Two of these pieces, joined along their top and bottom edges, make the second section of a telescopic boom. It slides 760 mm in a base section that is hexagonal, stands on a corner, measures 148 mm across flats inside and is 1,355 mm long. A third hexagon of 108 mm slides within it and needs a 7 mm gap for pads. At its tail, outer pads on the sloping faces have 25 mm pegs, 27 and 83 mm from the end. At its mouth, inner pads on the same faces have lips 45 mm wide and 14 mm long, which lie in the wall. Drawn in, 230 mm must stay outside the base, and the tail must end 42 mm short of the base's tail, to leave room for a tail plate and the end of a cylinder. At full reach the section bends with about 9 kN m at the base's mouth. 40 pieces a year.

A closed hexagon can't be folded in one piece on a plain press brake, but half of one is only two bends. I laser-cut 6 mm S355 and fold it with an inner radius of 8 mm. The sheet's square edges then meet in a 60° vee along ridge and keel, ready to be welded through without further preparation.

The section is 134 mm across flats outside and 122 mm inside, which leaves 7 mm of gap on either side of the wall. Its section modulus is about 78 cm³, so 9 kN m gives 115 MPa.

The length is 1,543 mm. Drawn in, 1,313 mm lies in the base; fully out, 553 mm still does, enough to keep the pads well apart.

Each half has four 25 mm peg holes, drilled after folding so that the bends can't shift them, and two notches at the mouth, 46 mm wide and 14 mm deep.

CAD program (build123d, mm):

```python
"""Second shell, the half toward +y. x runs along the boom and z is up; the tail ends at x = -278, the mouth at x = 1265."""

from math import hypot, sqrt
from build123d import *

FLATS, SHELL_T, SHELL_BEND = (160, 134, 108, 82), 6, 8
TAILS, MOUTHS = (-320, -278, -255, -225), (1035, 1265, 1475, 1665)
PAD_WIDTHS = (60, 45, 30)
PAD_INSET = 55
PAD_LIP = 14
PAD_PEGS = (25, 20, 12)
PAD_PEG_X = (-28, 28)
PAD_FACES = (30, 150, 210, 330)  # from upright, about the boom
ON_FLOOR = (Align.CENTER, Align.CENTER, Align.MIN)
CUT = Mode.SUBTRACT


def rod(d, start, end, places=((0, 0),), plane=Plane.XY, mode=Mode.ADD):
    """Round bosses or bores in the open part, along the plane's normal."""
    with Locations(*[plane.location * Pos(x, y, min(start, end)) for x, y in places]):
        Cylinder(d / 2, abs(end - start), align=ON_FLOOR, mode=mode)


def bore(d, start, end, places=((0, 0),), plane=Plane.XY):
    rod(d, start, end, places, plane, CUT)


def corners(sketch, places):
    """The sketch's corners at these places."""
    return [v for v in sketch.vertices() if any(hypot(v.X - x, v.Y - y) < 0.01 for x, y in places)]


def folded(line, thickness, radius, start, end):
    """Sheet along x in the open part: line is its inner face in (y, z), turning left, and radius that of the bends."""
    ways = [(Vector(b) - Vector(a)).normalized() for a, b in zip(line, line[1:])]
    outs = [Vector(w.Y, -w.X) for w in ways]
    shifts = [outs[0], *((a + b) / (1 + a.dot(b)) for a, b in zip(outs, outs[1:])), outs[-1]]
    outer = [tuple(Vector(p) + s * thickness)[:2] for p, s in zip(line, shifts)]
    with BuildSketch(Plane.YZ.offset(start)) as section:
        Polygon(*outer, *line[::-1], align=None)
        fillet(corners(section.sketch_local, outer[1:-1]), radius + thickness)
        fillet(corners(section.sketch_local, line[1:-1]), radius)
    extrude(section.sketch, end - start)


def hex_line(flats):
    """The +y half of a hexagon that stands on a corner."""
    high = flats / sqrt(3)
    return [(0, -high), (flats / 2, -high / 2), (flats / 2, high / 2), (0, high)]


def on_face(angle, flats, x):
    """On a sloping face of a hexagon: x along the boom, z out of the face."""
    return Rot(-angle, 0, 0) * Pos(x, 0, flats / 2)


def peg_holes(k):
    """Where the pegs of the tail pads enter a half of section k."""
    return [on_face(angle, FLATS[k], TAILS[k] + PAD_INSET + x) for x in PAD_PEG_X for angle in PAD_FACES[:2] if k > 0]


NOTCHES = [wide + 1 for wide in PAD_WIDTHS]  # in each mouth, for the lips of its pads
k = 1

with BuildPart() as shell:
    folded(hex_line(FLATS[k] - 2 * SHELL_T), SHELL_T, SHELL_BEND, TAILS[k], MOUTHS[k])
    for face in peg_holes(k):
        bore(PAD_PEGS[k - 1], -SHELL_T - 1, 1, plane=Plane(face))
    if k < len(NOTCHES):
        with Locations(*[on_face(angle, FLATS[k] - SHELL_T, MOUTHS[k]) for angle in PAD_FACES[:2]]):
            Box(2 * PAD_LIP, NOTCHES[k], SHELL_T + 2, mode=CUT)

result = shell.part
```
